This tube carries solvent between two ports of a liquid chromatograph. A polymer cap seals on each of its ends.

Sizes are measured from either end face:
- Length between end faces: 99.62 mm.
- Each cap has a socket of 0.6 mm that covers the first 1.21 mm. The end face must land on the socket's floor before anything else touches.
- A steel sleeve is swaged to a bore of 0.791 mm from 1.61 to 7.11 mm, and must grip.
- Pressure: 1,310 bar. Push on each end: about 110 N.
- Held volume: 1.5 µl at most. Loss: 5 bar at most with 1 ml/min of water at 20 °C.
- The middle 36 mm must bend 1 mm out of line with under 5 N.
- Water, methanol, acetonitrile, isopropanol and ethanol, 5 to 90 °C.
- 10,000 a year.

Volume and pressure loss pull the bore in opposite directions. At 0.125 mm the tube holds 1.22 µl and loses 2.8 bar. At 0.10 mm it would lose 6.8 bar, and at 0.17 mm it would hold 2.3 µl.

The outside is 0.794 mm, a 1/32 inch tube, which the sleeve grips. It bends 1 mm out of line with about 1 N.

Each end is turned down to a 0.6 mm spigot, 1.3 mm long. The cap covers 1.21 mm of it, so the shoulder stays 0.09 mm clear and the end face lands first. The spigot's edge is broken by 0.05 mm. The spigot's section is 0.27 mm², and 110 N puts about 410 MPa on it. Hence hard-drawn 316, as annealed tube would yield. The ends are ground square, then the tube is electropolished and flushed.

The part in CadQuery (millimetres):

```python
"""Capillary."""

import cadquery as cq

LENGTH = 100  # over both caps; longer lines differ only in the capillary's cut length
TUBE_D = 0.794
TUBE_BORE = 0.125
SPIGOT_D, SPIGOT_L, SPIGOT_EDGE = 0.6, 1.3, 0.05
WEB = 0.2  # thickness of the cap's end, the floor of its socket
SQUEEZE = 0.01  # how far the tube's end face sinks into that floor
TUBE_AT = WEB - SQUEEZE
TUBE_L = LENGTH - 2 * TUBE_AT


def half_section(*points):
    """A half section through the axis, from (diameter, z) corners."""
    return cq.Workplane("XZ").polyline([(d / 2, z) for d, z in points]).close()


SPIGOT = [(SPIGOT_D - 2 * SPIGOT_EDGE, 0), (SPIGOT_D, SPIGOT_EDGE), (SPIGOT_D, SPIGOT_L),
          (TUBE_D, SPIGOT_L + (TUBE_D - SPIGOT_D) / 2)]

tube = half_section(
    (TUBE_BORE, 0), *SPIGOT, *[(d, TUBE_L - z) for d, z in reversed(SPIGOT)], (TUBE_BORE, TUBE_L)
).revolve(360, (0, 0, 0), (0, 1, 0))

result = tube
```
